- Curved end rib of a clear hood over the seal heads. The hood swings up about its rear edge.
- Datum: the hinge axis; dimensions run forward and down from it.
- A 4 mm clear pane lies on the rib. Its inner face is flat, 6 below the axis, to 193.5 forward. It then curves through 135 degrees at radius 366, and ends in 30 of straight. The rib starts 1.5 forward of the axis and runs 28 past the pane's lower end.
- Three M5 screws hold the pane to each rib: 63.5 and 133.5 forward of the axis, and 41 from the rib's lower end.
- Cross rails, 30 square, join the two ribs at the rear top and at the lower end. A 4 mm side frame lies flat against each rib's outer face.
- The hood weighs about 22 kg, with its centre some 350 forward. Size each rib for half of that without help from springs.
- Operators open it many times a shift.
- Wiped down, indoors. 24 a year.

Half the hood makes 11 x 9.81 x 0.35 = 38 N m at the hinge. Square tube 30 x 30 x 2, with its rounded corners, has a section modulus of 1810 mm³, so the stress is 21 MPa. The square section also gives the pane a flat seat and meets the 30 mm rails and the side frame face to face for welding.

The pane's inner radius of 366 puts the tube's centre line at 351. That is nearly twelve times the tube's width, a gentle bend that a 2 mm wall takes without a mandrel made for it. The rib is one piece: 192 straight, one arc of 135 degrees, 58 straight.

Three 7 mm holes in the outer face take M5 rivet nuts for the pane, because a 2 mm wall is too thin for threads. 304 is welded and passivated with the rest of the hood's frame.

The part in OpenSCAD (millimetres):

```openscad
// Fin hood hoop. The hinge axis lies at y = 223.5, z = 1602; forward is -y and up is +z.

$fn = 96;
eps = 0.01;

RIVET_HOLE = 7;  // walls thinner than a screw's diameter take a rivet nut
HOOD_TOP = 1596;
HOOD_BACK = 222;
HOOD_R = 366;
HOOP = 30;
HOOD_TAIL = 58.26;
FIN_HOOD_CENTRE = [30, HOOD_TOP - HOOD_R];
WALL = 2;
BEND = 135;
SCREW_D = 5;
TOP_SCREWS = [160, 90];
RAIL_SCREW = HOOP / 2 + 26;  // up from the lower end

module section() {
    core = HOOP - 4 * WALL;
    difference() {
        offset(r = 2 * WALL, $fn = 48) square(core, center = true);
        offset(r = WALL, $fn = 48) square(core, center = true);
    }
}

// Straight tube along y, at the radius of the bend's centre line.
module straight(y0, y1) {
    translate([HOOD_R - HOOP / 2, y1, 0])
        rotate([90, 0, 0])
            linear_extrude(y1 - y0) section();
}

// Hole for a rivet nut, from the outer face towards the bend's centre.
module rivet_hole(y) {
    translate([HOOD_R - 2 * SCREW_D, y, 0])
        rotate([0, 90, 0])
            cylinder(d = RIVET_HOLE, h = 2 * SCREW_D + eps);
}

// The hood's curve is drawn in (y, z), with its width along x.
rotate([90, 0, 90])
    translate(FIN_HOOD_CENTRE)
        rotate(90)
            difference() {
                union() {
                    straight(FIN_HOOD_CENTRE[0] - HOOD_BACK, eps);
                    rotate_extrude(angle = BEND, $fn = 360)
                        translate([HOOD_R - HOOP / 2, 0]) section();
                    rotate(BEND) straight(-eps, HOOD_TAIL);
                }
                for (y = TOP_SCREWS)
                    rivet_hole(FIN_HOOD_CENTRE[0] - y);
                rotate(BEND) rivet_hole(HOOD_TAIL - RAIL_SCREW);
            }
```
